- Job: hold the swivelling stud of a leg joint in a motion platform's welded frame.
- Datum: the stud's shoulder, measured down the stud.
- Stud: 20 mm, in two flanged bushes, one from each end. Each has a 23 mm sleeve 10 mm long and a flange 30 mm across, 1.5 mm thick.
- Six sit in a steel plate 12 mm thick whose top is 8 mm below the datum. The floor is 80 mm below it; the stud's washer and screw need 10 mm of that.
- Six cross a steel tube of 48.3 × 2.9 mm whose axis is 32 mm below the datum. The next socket's axis is 76 mm away.
- Holes in plate and tube are cut to suit.
- Load: 4 kN in any direction, 40 mm above the datum, reversing.
- Indoors; 240 a year.

One shape has to serve both the plate and the tube, so the tube sets the length. At 57 mm the socket stands 6.3 mm proud of the tube on the stud's side and 2.3 mm on the other, which leaves an edge to weld at both. Over the floor, 80 − 57 − 3 = 20 mm remain for washer and screw.

The length also spreads the bushes to 47 mm between their middles. A sideways 4 kN then loads the first bush with 4 × 93.5 / 47 = 8.0 kN, or 40 MPa on 20 × 10 mm.

It is turned from S235 bar, which welds readily to the frame. The outside is 38 mm, leaving a 7.5 mm wall round the 23 mm bore and an end face wider than the bush's 30 mm flange. Welding pulls the bore out of round, so it is turned to 22.6 mm and reamed to the drawn 23 mm, H7, afterwards. Chamfers of 1 mm lead the bushes in.

The part in build123d (millimetres):

```python
"""Socket. z = 0 is its far end, 58.5 mm below the stud's shoulder; z runs up toward the shoulder."""

from build123d import *

BUSH_OD = 23
SOCKET_D = 38
SOCKET_L = 57


def outline(points, radius=0, plane=Plane.XY):
    """A face through the points, its corners rounded."""
    with BuildSketch(plane) as sketch:
        with BuildLine():
            FilletPolyline(*points, radius=radius, close=True) if radius else Polyline(*points, close=True)
        make_face()
    return sketch.sketch


def turned(profile, mode=Mode.ADD):
    """Revolves the (radius, height) points about z."""
    revolve(outline(profile, plane=Plane.XZ), Axis.Z, mode=mode)


SOCKET_PROFILE = [(BUSH_OD / 2, 1), (BUSH_OD / 2 + 1, 0), (SOCKET_D / 2 - 0.5, 0), (SOCKET_D / 2, 0.5), (SOCKET_D / 2, SOCKET_L - 0.5), (SOCKET_D / 2 - 0.5, SOCKET_L), (BUSH_OD / 2 + 1, SOCKET_L), (BUSH_OD / 2, SOCKET_L - 1)]

with BuildPart() as socket:
    turned(SOCKET_PROFILE)

result = socket.part
```
